A robot receptionist's chest shell wears a bright band just above the waist. The clasp closes that band at the front. Heights are from the floor, x from the centre plane.

- It lies on a smooth shell, 81 mm ahead of the body axis and about 210 mm wide here.
- The band's two halves begin at x ±16.3. Their tops lie at z 1237 there, with a hem that stands 4.6 mm off the shell.
- A shell screw with a 5.7 mm head at x 0, z 1203 must stay reachable.
- The belly armour below ends at z 1172.25 and stands still while the chest turns 30° each way.
- That armour has a pointed arch, about 15 mm half width at its top edge. The clasp has to finish the point.
- Number needed: 100 a year. It carries no load.

The clasp has to join two half bands and finish an arch that starts on another body. I print it in resin and paint it white, with a 2.2 mm wall that follows the shell over 0.22 mm of glue.

It is 32 mm wide, so 0.3 mm stays open to each half band. The foot ends at z 1173.75, which leaves 1.5 mm to the belly armour when the waist turns.

A V-shaped notch, 26 mm wide at the foot, brings the arch to its point at z 1194. The legs beside it are only 3 mm wide there, which glue on the shell makes acceptable.

The top rises to a peak in the middle. A 5 mm high hem along it thickens the edge to 4.4 mm and carries on the line of the band. A 7 mm hole clears the screw head, with 5.5 mm of resin left above the notch.

The model, in build123d:

```python
"""Band clasp."""

import math
from bisect import bisect
from functools import cache
from itertools import accumulate
from build123d import *

BOND = 0.22
ARMOUR_WALL = 2.2
WAIST_SEAM = 1173
SHELL_LEAN = 0.07
CHEST = ((1160, 104, -81, 0, 70, 2.5), (1180, 104, -81, 0, 70, 2.5), (1215, 108, -81, 0, 71, 2.5), (1255, 112, -82, 0, 77, 2.6), (1305, 117, -83, 0, 83, 2.8), (1350, 118, -82, 0, 85, 3),
         (1395, 116, -75, 0, 80, 3.3), (1435, 116, -63, 0, 68, 3.6), (1458, 115, -56, 0, 59, 3.6), (1471, 108, -53, 0, 55, 3.2), (1481, 88, -51, 0, 52, 2.6),
         (1489, 64, -50, 0, 50, 2.2), (1495, 53, -49, 0, 49, 2), (1504, 48, -48, 0, 48, 2))
CHEST_SWELLS = ((60, 1362, 40, 36, 9),)  # x, z, width, height, rise
SEAT_D = 7
CHEST_FRONT_SCREWS = ((0, 1203, 53), (0, 1289, 55))
ARMOUR_BACK = -10
WINDOW_CORNER = 3
ARCH, ARCH_APEX = ((12, 1180), (19, 1160), (27, 1138), (32, 1105), (30, 1078), (20, 1055), (11, 1030), (0, 1000)), 1194
BAND_TOP = ((0, 1251), (16, 1237), (40, 1219), (66, 1211), (90, 1214), (120, 1230))
SIDES = (1, -1)


@cache
def row_at(rows, z):
    """The row of a table at height z, on curves that pass through its rows and never overshoot them."""
    k = min(max(bisect([r[0] for r in rows], z) - 1, 0), len(rows) - 2)

    def rate(i, c):
        i = min(max(i, 0), len(rows) - 2)
        return (rows[i + 1][c] - rows[i][c]) / (rows[i + 1][0] - rows[i][0])

    def slope(i, c):
        p, q = rate(i - 1, c), rate(i, c)
        return 2 * p * q / (p + q) if p * q > 0 else 0

    h = rows[k + 1][0] - rows[k][0]
    t = (z - rows[k][0]) / h
    return [(1 + 2 * t) * (1 - t) ** 2 * rows[k][c] + t * (1 - t) ** 2 * h * slope(k, c) + t * t * (3 - 2 * t) * rows[k + 1][c] + t * t * (t - 1) * h * slope(k + 1, c)
            for c in range(1, len(rows[0]))]


def oval(t, half, depth, n):
    """A point of a section at angle t from the front. n: 2 an ellipse, 4 nearly square."""
    s, c = math.sin(t), math.cos(t)
    r = (abs(s) ** n + abs(c) ** n) ** (-1 / n)
    return half * r * s, -depth * r * c


def relief(swells, x, z):
    """How far pairs of swells (x, z, width, height, rise) lift the front at x, z."""
    return sum(rise * math.exp(-((x - s * a) / w) ** 2 - ((z - b) / h) ** 2) for a, b, w, h, rise in swells for s in SIDES)


def figure(rows, swells=(), lean=0, shift=None):
    """The surface through rows (z, half width, front, widest line, back, n), as a function of angle and height.
    lean drafts the flanks for a forming tool; shift is a table of z and x that bends the whole."""
    def point(t, z):
        half, front, mid, back, n = row_at(rows, z)
        ahead = max(math.cos(t), 0)
        x, y = oval(t, half, mid - front if ahead else back - mid, n)
        return x * (1 + lean * y / half) + (row_at(shift, z)[0] if shift else 0), mid + y - relief(swells, x, z) * min(1, 2 * ahead), z
    return point


def levels(point, z0, z1, step):
    """Heights at even steps along the surface."""
    fine = [z0 + (z1 - z0) * k / 400 for k in range(401)]
    run = [0, *accumulate(max(math.dist(point(t, a), point(t, b)) for t in (0, math.pi / 2, math.pi)) for a, b in zip(fine, fine[1:]))]
    count = max(round(run[-1] / step), 4)
    marks = [(bisect(run, s := run[-1] * k / count) - 1, s) for k in range(1, count)]
    return [z0, *(fine[i] + (fine[1] - fine[0]) * (s - run[i]) / (run[i + 1] - run[i]) for i, s in marks), z1]


def lifted(point, t, z, out, level=False):
    """The point that lies out above the surface; with level, at the same height."""
    p = Vector(point(t, z))
    if not out:
        return p
    normal = (Vector(point(t + 0.004, z)) - Vector(point(t - 0.004, z))).cross(Vector(point(t, z + 0.05)) - Vector(point(t, z - 0.05))).normalized()
    return p + (Vector(normal.X, normal.Y, 0) / (1 - normal.Z ** 2) if level else normal) * out


def surface(point, heights, out, count, crowd):
    turns = [(u := math.tau * k / count - math.pi) - crowd * math.sin(u) for k in range(count)]
    grid = [[lifted(point, t, z, out, z in (heights[0], heights[-1])) for t in turns] for z in heights]
    face = Face.make_surface_from_array_of_points([row + row[:1] for row in grid], tol=0.05, min_deg=3, max_deg=3)
    return face, [Wire([e]) for e in face.edges().filter_by(lambda e: e.is_closed).sort_by(Axis.Z)]


def layer(point, heights, inner, outer, count=64, crowd=0):
    """The wall between two offsets of a surface, open at both ends."""
    (outside, rims), (inside, mouths) = (surface(point, heights, out, count, crowd) for out in (outer, inner))
    return Solid(Shell([outside, inside, *(Face(rim, [mouth]) for rim, mouth in zip(rims, mouths))])).fix()


def both(half):
    """A symmetric outline from its half at +x."""
    return [*half, *((-x, z) for x, z in reversed(half) if x)]


def largest(part):
    return max(part.solids(), key=lambda s: s.volume)


def pierce(d, points):
    """Round holes in the open sketch."""
    with Locations(*points):
        Circle(d / 2, mode=Mode.SUBTRACT)


chest_front = figure(CHEST, CHEST_SWELLS, SHELL_LEAN)


def plate(wall, outline, windows=(), holes=(), slots=()):
    """A plate of armour: an outline with windows and round holes, cut from the front of a wall."""
    with BuildPart() as pattern:
        with BuildSketch(Plane.XZ.offset(-ARMOUR_BACK)):
            Polygon(*outline, align=None)
            for window in windows:
                Polygon(*window, align=None, mode=Mode.SUBTRACT)
            for slot in slots:
                with BuildLine():
                    FilletPolyline(*slot, radius=WINDOW_CORNER, close=True)
                make_face(mode=Mode.SUBTRACT)
            for x, z, d in holes:
                pierce(d, [(x, z)])
        extrude(amount=120, dir=(0, -1, 0))
    return largest(wall & pattern.part)


def rivet_holes(screws):
    return [(x, z, SEAT_D) for x, z, _ in screws]


@cache
def chest_wall(inner=0, outer=ARMOUR_WALL):
    """The wall that the armour of the chest is cut from."""
    return layer(chest_front, levels(chest_front, WAIST_SEAM - 3, 1410, 6), BOND + inner, BOND + outer, 80)


def hemmed(outline, edge, holes=()):
    """A plate of the waist band, with its upper edge raised."""
    with BuildPart() as band:
        add(plate(chest_wall(), outline, holes=holes))
        add(plate(chest_wall(1, 2 * ARMOUR_WALL), [*((x, z + 1) for x, z in edge), *((x, z - 4) for x, z in reversed(edge))]))
    return band.part


foot = WAIST_SEAM + 0.75
x, z = BAND_TOP[1]

result = hemmed(both([*BAND_TOP[:2], (x, foot), (ARCH[0][0] + 1, foot), (0, ARCH_APEX)]), [(0.1 - x, z), BAND_TOP[0], (x - 0.1, z)], rivet_holes(CHEST_FRONT_SCREWS))
```
